- This piece closes the rear end of a wall recess round a robot's foot and carries a seal against the plate behind.
- Datum: robot axis, x across, z up; the plate's front face is y = 0, the room in front is negative.
- The recess is a 2 mm stainless hood, 434 mm wide and 360 high outside, centred on the axis. It ends at y = −5. Its floor meets this piece at z = −170.
- The robot's foot, 250 mm across, must pass through from the front.
- Seal: a push-on edge profile. Its foot is 3.7 mm thick when free and wants about a fifth of squeeze. The foot reaches 4 mm outward and 5 mm inward from the edge. The profile kinks in tight corners.
- The plate is milled flat only within x = ±192.
- Only seal pressure loads it. Hosed daily.
- 25 a year.

Five millimetres lie between hood and plate. A 2 mm sheet leaves 3 for the seal's foot, which squeezes it by 0.7 / 3.7 = 19%.

The window is 364 x 290 mm. In width, the seal's foot then ends at 182 + 4 = 186 mm, inside the milled face. In height, 280 mm remain between the seal's lips, so the 250 mm robot foot passes with 15 mm above and below. The lower edge stands 25 mm above the recess floor, which keeps the seal out of running water. Corners of 30 mm let the profile follow without a kink.

The outside is 434 x 360 mm, flush with the hood, so the joint can be welded all round. Stainless 304 matches the hood. The blank is flat and laser-cut, with no tool to pay for.

The part in build123d (millimetres):

```python
"""Niche flange, drawn flat about the robot axis: x across, y up (the brief's z), z toward the room. z = 0 is the face toward the plate, at the brief's y = -3."""

import math
from collections import namedtuple
from build123d import *

SKIN = 2
NICHE_W, NICHE_H = 434, 360
NICHE_OPENING = (364, 290, 30)
STOCK = 2.5
UP, DOWN = (Align.CENTER, Align.CENTER, Align.MIN), (Align.CENTER, Align.CENTER, Align.MAX)
CUT = Mode.SUBTRACT
PZ = (0, 0, 1)


def sin(a):
    return math.sin(math.radians(a))


def cos(a):
    return math.cos(math.radians(a))


def pilot_hole(cut):
    """Diameter and depth of the hole that is drilled ahead of a tap or reamer."""
    if cut.kind == "tap":
        return round(round((cut.d - cut.pitch) * 10 + 0.01) / 10, 1), cut.depth + 3 * cut.pitch
    return round(cut.d - 0.2, 1), cut.depth + 1


def machine(cuts):
    for cut in cuts:
        def at(z):
            return Locations(*[cut.plane.location * Pos(x, y, z) for x, y in cut.spots])
        with at(0):
            if cut.kind == "face" and isinstance(cut.d, tuple):
                Box(*cut.d, 2 * STOCK, align=UP, mode=CUT)
            elif cut.kind == "face":
                Cylinder(cut.d / 2, 2 * STOCK, align=UP, mode=CUT)
            elif cut.kind not in ("pocket", "groove"):
                Cylinder(cut.d / 2, cut.depth, align=DOWN, mode=CUT)
            if cut.head:
                Cylinder(cut.head[0] / 2, cut.head[1], align=DOWN, mode=CUT)
            if cut.fit:
                Cone(cut.d / 2, cut.d / 2 + 0.5, 0.5, align=DOWN, mode=CUT)  # lead-in
        if cut.kind == "pocket":
            with BuildSketch(cut.plane) as outline, Locations(*cut.spots):
                RectangleRounded(*cut.d)
            extrude(outline.sketch, amount=cut.depth, dir=-cut.plane.z_dir, mode=CUT)
        if cut.kind == "groove":
            turn([(cut.cored / 2, 0), (cut.cored / 2, -cut.depth), (cut.d / 2, -cut.depth), (cut.d / 2, 0)], cut.plane, CUT)
        if cut.kind == "drill" and not cut.through:
            with at(-cut.depth):
                Cone(0, cut.d / 2, 0.3 * cut.d, align=DOWN, mode=CUT)  # drill point
        if cut.kind in ("tap", "ream") and not cut.through:
            d, depth = pilot_hole(cut)
            with at(0):
                Cylinder(d / 2, depth, align=DOWN, mode=CUT)


def broken(profile):
    """A lathe profile of (radius, z), where a third number is a 45 degree chamfer on that corner."""
    points = []
    for before, here, after in zip(profile[-1:] + profile[:-1], profile, profile[1:] + profile[:1]):
        for other in (before, after) if len(here) > 2 else (None,):
            share = here[2] / math.dist(here[:2], other[:2]) if other else 0
            points.append(tuple(round(here[i] + share * ((other or here)[i] - here[i]), 4) for i in (0, 1)))
    return points


def turn(profile, on=Plane.XY, mode=Mode.ADD, blend=0):
    """Revolves a profile about the z axis of a plane. blend rounds the corners of a core that lie below that plane."""
    with BuildSketch(Plane(on.origin, on.x_dir, -on.y_dir)) as half:
        Polygon(*broken(profile), align=None)
        if blend:
            fillet([v for v in half.vertices() if v.X > 0 > v.Y > min(p[1] for p in profile)], blend)
    revolve(half.sketch, Axis(on.origin, on.z_dir), mode=mode)


Sheet = namedtuple("Sheet", "t w h folds holes windows tabs fold_holes r cuts", defaults=({}, (), (), (), (), 0, ()))


def fold_places(sheet):
    """For each fold: side, height, how far out its bend begins, and its two ends along that side."""
    for side, fold in sheet.folds.items():
        out, along = ((sheet.w, sheet.h), (sheet.h, sheet.w))[side % 2]
        ends = [s * (along / 2 - 3 * sheet.t * ((side + s) % 4 in sheet.folds)) for s in (-1, 1)]
        height, ends = (fold[0], [-fold[1] / 2, fold[1] / 2]) if isinstance(fold, tuple) else (fold, ends)
        yield side, height, out / 2 - 2 * sheet.t, *ends


def flat_face(sheet):
    """The part of a sheet that stays flat; the inner bend radius is one thickness."""
    x1, y1, x0, y0 = (s * (size / 2 - 2 * sheet.t * (side in sheet.folds)) for side, (s, size) in enumerate(((1, sheet.w), (1, sheet.h), (-1, sheet.w), (-1, sheet.h))))
    with BuildSketch() as plan:
        with Locations(((x0 + x1) / 2, (y0 + y1) / 2)):
            if sheet.w == sheet.h == 2 * sheet.r:
                Circle(sheet.r)
            else:
                RectangleRounded(x1 - x0, y1 - y0, sheet.r) if sheet.r else Rectangle(x1 - x0, y1 - y0)
        for boxes, mode in ((sheet.tabs, Mode.ADD), (sheet.windows, CUT)):
            for x, y, w, h, r in boxes:
                with Locations((x, y)):
                    RectangleRounded(w, h, r, mode=mode) if r else Rectangle(w, h, mode=mode)
        reliefs = [(x, y, 2 * sheet.t) for side, (x, y) in enumerate(((x1, y1), (x0, y1), (x0, y0), (x1, y0))) if {side, (side + 1) % 4} <= set(sheet.folds)]
        for x, y, d in (*sheet.holes, *reliefs):
            with Locations((x, y)):
                Circle(d / 2, mode=CUT)
    return plan.sketch


NICHE_FLANGE = Sheet(SKIN, NICHE_W, NICHE_H, windows=[(0, 0, *NICHE_OPENING)], r=SKIN)
sheet = NICHE_FLANGE

t = sheet.t
with BuildPart() as piece:
    extrude(flat_face(sheet), amount=t, dir=PZ)
    for side, height, start, first, last in fold_places(sheet):
        out, along = Vector(cos(90 * side), sin(90 * side)), Vector(-sin(90 * side), cos(90 * side))
        with BuildSketch(Plane(out * start + along * last, out, -along)) as flange:
            with Locations((0, 2 * t)):
                Circle(2 * t)
                Circle(t, mode=CUT)
            Rectangle(2 * t, 2 * t, align=Align.MIN, mode=Mode.INTERSECT)
            with Locations((t, 2 * t)):
                Rectangle(t, height - 2 * t, align=Align.MIN)
        extrude(flange.sketch, amount=last - first, dir=-along)
        for _, u, z, d in (h for h in sheet.fold_holes if h[0] == side):
            with Locations(Plane(out * (start + 1.5 * t) + along * u + Vector(0, 0, z), z_dir=out)):
                Cylinder(d / 2, 2 * t, mode=CUT)
    machine(sheet.cuts)

result = piece.part
```
